Lid for the dust bin of a floor robot. Owners lift the bin out by it, then take it off to empty and rinse the bin. Datum: bin's rim, z up; x along the short side from its middle, y along the long side, mm.

- Bin: 48 × 136 outside, corners R6, walls 1.6, clear polycarbonate.
- Each long wall has two windows for holding the lid, 8.8 wide, at y ±48, z −4 to −2.3. They must not leak air.
- A filter stands inside from x 10.7 on, up to z −2.2.
- The robot's cover holds the bin down with ribs that end at z 1.9.
- Loads: 17 kPa of suction inside; a full bin of 0.3 kg, tugged with up to 15 N.
- The dust should be visible.
- One per robot, 50,000 a year.

The lid has to be the handle, yet only 1.9 mm is free above the rim. So the grip goes inward: two finger wells, about 21 × 19 and 9 deep, leave a bridge 19 mm wide to pinch. They end at x 7, clear of the filter.

The plate is 1.8 mm of clear polycarbonate. Under 17 kPa across its 45 mm span it is stressed to 0.75 × 0.017 × 45² / 1.8² = 8 MPa.

A rim 2 mm deep centres it in the bin. It measures 44.4 × 132.4, which leaves 0.2 of play all round in the mouth of 44.8 × 132.8: mouldings of that length scatter by some 0.2, so with a rim as large as the mouth many lids would jam. Four tabs, 13 wide, hang behind the windows and cover them, which keeps stray air out. They need no play, since the long walls give there, and a chamfer of 0.4 on their outer lower edges leads them in. Each carries a barb that stands 0.45 into its window. The barbs sit within 3.2 of the plate, so the tabs would be strained by 9% or more if they did the bending; the bin's long thin walls bow out instead, and push back with roughly 6 N at each barb. The barbs' crests lie between z −3.1 and −3.2, and the faces above and below meet the tabs at the windows' edges, z −2.3 and −4, so that both slope at about 30° to the pull. With crests just under the windows' upper edges, the upper faces would stand at 62°, and the lid wouldn't come off again by hand: polycarbonate on itself, with a friction of 0.5 to 0.6, locks at about 60°. As it is, the lid comes off at about 4 × 6 × (0.59 + 0.5) / (1 − 0.59 × 0.5) = 37 N, or 44 N at a friction of 0.6, and still holds at a tug of 15 N. Two slides form the barbs; everything else draws straight.

The model, in CadQuery:

```python
"""Bin lid. The bin is lifted by its lid, which snaps into windows that its own tabs close.
The origin is the robot's centre on the floor: the bin's rim lies at z 75, and its middle at x 38."""

import cadquery as cq

DRAFT = 0.6
BIN_X, BIN_Y, BIN_TOP = (14, 62), 68, 75
BIN_CATCH_Y, BIN_CATCH_Z = (-48, 48), (71, 72.7)
BIN_MIDDLE = sum(BIN_X) / 2
UNDERSIDE = cq.Plane(origin=(0, 0, BIN_TOP), xDir=(1, 0, 0), normal=(0, 0, -1))  # extrudes downwards


def oblong(centres, length, width, radius):
    """Rectangles with rounded corners."""
    return cq.Sketch().push(centres).rect(length, width).reset().vertices().fillet(radius)


BIN_WALLS = {-1: BIN_X[0] + 1.6, 1: BIN_X[1] - 1.6}
WELLS = [(33, -19), (33, 19)]

(x0, x1), (low, high) = BIN_WALLS.values(), BIN_CATCH_Z

lid = (
    cq.Workplane("XY", origin=(BIN_MIDDLE, 0, BIN_TOP))
    .rect(BIN_X[1] - BIN_X[0], 2 * BIN_Y)
    .extrude(1.8)
    .edges("|Z")
    .fillet(6)
)

# rim, with 0.2 of play in the bin
rim = (
    cq.Workplane(UNDERSIDE)
    .placeSketch(oblong([(BIN_MIDDLE, 0)], x1 - x0 - 0.4, 2 * (BIN_Y - 1.8), 4.2))
    .extrude(2, taper=DRAFT)
)
rim_opening = (
    cq.Workplane(UNDERSIDE)
    .placeSketch(oblong([(BIN_MIDDLE, 0)], x1 - x0 - 2.8, 2 * (BIN_Y - 3), 3))
    .extrude(2, taper=-DRAFT)
)
lid = lid.union(rim.cut(rim_opening))

tabs = (
    cq.Workplane(UNDERSIDE)
    .pushPoints([(x - s * 0.7, y) for s, x in BIN_WALLS.items() for y in BIN_CATCH_Y])
    .rect(1.4, 13)
    .extrude(BIN_TOP - low + 1.5, taper=DRAFT)
)
lid = lid.union(tabs)
lid = lid.faces("<Z").edges("<X or >X").chamfer(0.4)  # leads the tabs in

# finger wells
wells = cq.Workplane(UNDERSIDE).placeSketch(oblong(WELLS, 24, 22, 6)).extrude(9, taper=DRAFT)
lid = lid.union(wells).faces("<Z").edges().fillet(2.4)
lid = lid.edges(
    cq.selectors.BoxSelector((20, -31, BIN_TOP - 0.1), (46, 31, BIN_TOP + 0.1), boundingbox=True)
).fillet(0.8)
hollows = (
    cq.Workplane(UNDERSIDE)
    .workplane(offset=-1.8)
    .placeSketch(oblong(WELLS, 20.8, 18.8, 4.4))
    .extrude(9.2, taper=DRAFT)
    .faces("<Z")
    .edges()
    .fillet(0.8)
)
lid = lid.cut(hollows)

# Both faces of a barb slope at about 30 degrees to the pull, so that the lid comes off again
for s, x in BIN_WALLS.items():
    barb = [(x + s * out, z) for out, z in ((-0.2, low - 0.25), (0.45, low + 0.8), (0.45, high - 0.8), (-0.2, high + 0.3))]
    for y in BIN_CATCH_Y:
        lid = lid.union(cq.Workplane("XZ", origin=(0, y, 0)).polyline(barb).close().extrude(4, both=True))

result = lid
```
